- Holds a safety laser scanner upright near the floor, at the corner of a robot cell.
- It stands on top of an 80 x 80 x 4 mm steel tube, turned 45° to it. Datum: the middle of the tube's top face.
- The scanner's back has four M5 threads, 8 mm deep, 70 mm apart across and 44 mm apart in height, centred 45 mm above the datum. Its 15 mm plug comes out of the middle of them.
- The beam sweeps 275° in a level plane 110 mm above the datum; stay below it.
- Shoes and pallet trucks hit it: 200 N at 140 mm above the datum.
- Wet floor. 240 a year.

A flat plate does the job, so there is nothing to fold: 100 x 90 x 6 mm in S235, cut by laser.

Turned 45°, its 100 mm width covers about 75 mm across the tube, thickness included, so it stays within the 80 mm tube. About 85 mm of its lower edge lies on the flat between the tube's rounded corners, for welding. At 90 mm high it ends 20 mm below the beam.

A 200 N kick at 140 mm gives 28 N m at the weld. Over 85 x 6² / 6 = 510 mm³ that is 55 MPa, well inside mild steel. At 3 mm it would be four times as much, close to yield.

Four 5.5 mm holes take the M5 screws. A 20 mm hole in the middle passes the plug with 2.5 mm all round. The corners are rounded by 3 mm, and the small plate is tumbled to take off the laser's sharp edges. Bare S235 would rust on the wet floor, so the plate is painted together with the tube once it is welded on.

The part in CadQuery (millimetres):

```python
"""Scanner plate, drawn lying flat. The origin is the middle of the face that meets the scanner's back; y runs up, and the tube's top face is at y = -45."""

import cadquery as cq

CLEAR = {3: 3.4, 4: 4.5, 5: 5.5, 6: 6.6, 8: 9, 10: 11, 12: 13.5, 16: 17.5}
SCANNER_PLATE = (100, 90, 6)
SCANNER_SCREWS = (70, 44)
SCANNER_PLUG = (15, 45)


result = (
    cq.Workplane("XY")
    .box(*SCANNER_PLATE, centered=(True, True, False))
    .edges("|Z")
    .fillet(3)
    .faces(">Z")
    .workplane()
    .rarray(*SCANNER_SCREWS, 2, 2)
    .hole(CLEAR[5])
    .faces(">Z")
    .workplane()
    .hole(SCANNER_PLUG[0] + 5)
)
```
